A checkweigher's switchgear is wired on the bench, then brought into its column as one unit through a door opening of 330 × 970 mm. This part carries it.

Places are measured from the part's centre, to the right and up, as seen from the door. Four posts at (±140, ±395) hold it by M6 screws, 20 in front of a wall; ribs on that wall, at heights −300, 0 and 300, leave 4 free behind the part. On its face are:

- three top-hat rails at heights 270, 75 and −290, and four wiring ducts at 362.5, 175, −25 and −212.5, each 250 long, with M4 screws at −75 and 125;
- an upright duct, 760 long, with M4 screws at (−120, ±350);
- a circuit board on six standoffs with 4.2 shanks, at −50, 25 and 100, at heights −165 and −75.

All this weighs about 5 kg. Devices must be replaceable from the front. The column is sealed and dry. 300 a year.

Nobody can reach behind this plate once it is in the column, so every thread has to be fixed to it. At 1.9 mm the sheet would hold fewer than three turns of M4. It therefore gets 16 clinched nuts in 5.4 mm holes, which stand out 2 mm at the back, and their screws up to 3, where 4 are free.

Galvanised steel suits both the place and the nuts. The column is dry inside, so stainless isn't needed, and ordinary clinch nuts press into this softer sheet, while stainless would call for hardened ones.

The plate measures 310 × 820. That leaves 10 mm on either side in the door opening, and puts the left-hand post screws just beyond the ends of the upright duct. Their holes are 7 mm, which gives M6 screws some play for posts that are welded in place.

Under 5 kg of switchgear and 3.8 of its own, which hang in its plane, flat sheet is stiff enough. A push from the front does bend it: at mid-height some 15 N move it by 4 mm, and it then rests on the ribs, which lie clear of all nuts and screws. That will do for clipping devices on, so the plate is only laser-cut, and its holes for nuts and standoffs are finished in a jig.

The part in CadQuery (millimetres):

```python
"""Mounting plate. Carries the switchgear; its face is x = 0"""

import cadquery as cq

SIDES = (1, -1)
PANEL = 1.9
CLINCH_HOLE = 5.4
MOUNT_W = 310
MOUNT_H = 820
MOUNT_POSTS = [(u * 140, v * 395) for u in SIDES for v in SIDES]
ROW_Y = 25
POWER_Z, DRIVES_Z, CONTROL_Z, TERMINALS_Z = 270, 75, -120, -290
HAT_RAILS = (POWER_Z, DRIVES_Z, TERMINALS_Z)
DUCT_SLOT_PITCH = 12.5
DUCTS = [slot * DUCT_SLOT_PITCH for slot in (29, 14, -2, -17)]
RISER_Y = -120
FIXING_SPAN, RISER_SPAN = 200, 700
CONTROL_BOARD = (160, 100)
STANDOFF_D = 4.2


def board_holes(size, centre=(0, 0)):
    """One in each corner; the control board has two more halfway along its long edges."""
    columns = (1, 0, -1) if size == CONTROL_BOARD else SIDES
    return [(centre[0] + u * (size[0] / 2 - 5), centre[1] + v * (size[1] / 2 - 5)) for u in columns for v in SIDES]


HAT_SCREWS = [(ROW_Y + side * FIXING_SPAN / 2, z) for z in HAT_RAILS for side in SIDES]
DUCT_SCREWS = [(ROW_Y + side * FIXING_SPAN / 2, z) for z in DUCTS for side in SIDES] + [(RISER_Y, side * RISER_SPAN / 2) for side in SIDES]
CONTROL_POSTS = board_holes(CONTROL_BOARD, (ROW_Y, CONTROL_Z))

plate = cq.Workplane("YZ").rect(MOUNT_W, MOUNT_H).extrude(-PANEL).edges("|X").fillet(5)
for places, diameter in ((MOUNT_POSTS, 7), (HAT_SCREWS + DUCT_SCREWS, CLINCH_HOLE), (CONTROL_POSTS, STANDOFF_D)):
    plate = plate.pushPoints(places).circle(diameter / 2).cutBlind(-PANEL)

result = plate
```
